Debris must stay in a pool robot's filter basket when the pump stops or the basket is lifted out. This part closes the basket's inlet from above and opens by itself when water rises at about 0.9 m/s. The inlet is a flat-topped collar with an opening of 155 × 31 mm. Three studs, 5 mm across and 1.2 mm high, stand 19.8 mm in front of the opening's centre line, one in the middle and one 60 mm to each side. A steel strip, 132 × 9 mm, is screwed down onto them and can clamp the part's edge. It works in chlorinated water at 5 to 36 °C; 20,000 a year.

A sheet of rubber can be both valve and hinge, so I use one flat piece, die-cut from 1.5 mm EPDM, which stands chlorinated water.

The strip stops on the 1.2 mm studs and squeezes the sheet by a fifth. That holds it evenly however hard the screws are driven. Three 5 mm holes locate it on the studs.

The flap is 162 × 43.8 mm. It laps the opening by 3.5 mm at each side and 2.5 mm at the free edge, enough to rest on the collar. Corners have a 4 mm radius.

About 33 mm is free to bend. Opening it by 60° takes some 4 N mm, with rubber of 3 MPa. The stream's 400 Pa on the opening gives about 2 N, or 29 N mm on the closed flap, so it lifts readily. Its own spring and weight close it.

CAD program (FreeCAD, mm):

```python
"""Inlet flap.

y runs to the rear, and the opening's centre line lies at y = 12; the underside, at z = 0, rests on the collar.
INTAKE_L is the length of the robot's intake under the collar, not of the collar's own 31 mm opening.
"""

import FreeCAD as App
import Part
from FreeCAD import Vector

INTAKE_L = 26
INTAKE_Y = 12
FLAP_SCREW_XS = (-60, 0, 60)
FLAP_T, FLAP_R, FLAP_HOLE_D = 1.5, 4, 5


def oblong(x0, x1, y0, y1, t, r):
    """A plate on the XY plane, with its upright edges rounded."""
    plate = Part.makeBox(x1 - x0, y1 - y0, t, Vector(x0, y0, 0))
    upright = [e for e in plate.Edges if e.BoundBox.ZLength > t / 2]
    return plate.makeFillet(r, upright)


INLET_SCREW_Y = INTAKE_Y - INTAKE_L / 2 - 6.8
INLET_FLAP = (81, INLET_SCREW_Y - 6, INTAKE_Y + INTAKE_L / 2 + 5, INLET_SCREW_Y)  # half width, front, rear, screws


def flap(half, front, rear, screw_y):
    sheet = oblong(-half, half, front, rear, FLAP_T, FLAP_R)
    for x in FLAP_SCREW_XS:
        sheet = sheet.cut(Part.makeCylinder(FLAP_HOLE_D / 2, FLAP_T + 2, Vector(x, screw_y, -1)))
    return sheet


result = flap(*INLET_FLAP)
Part.show(result)
```
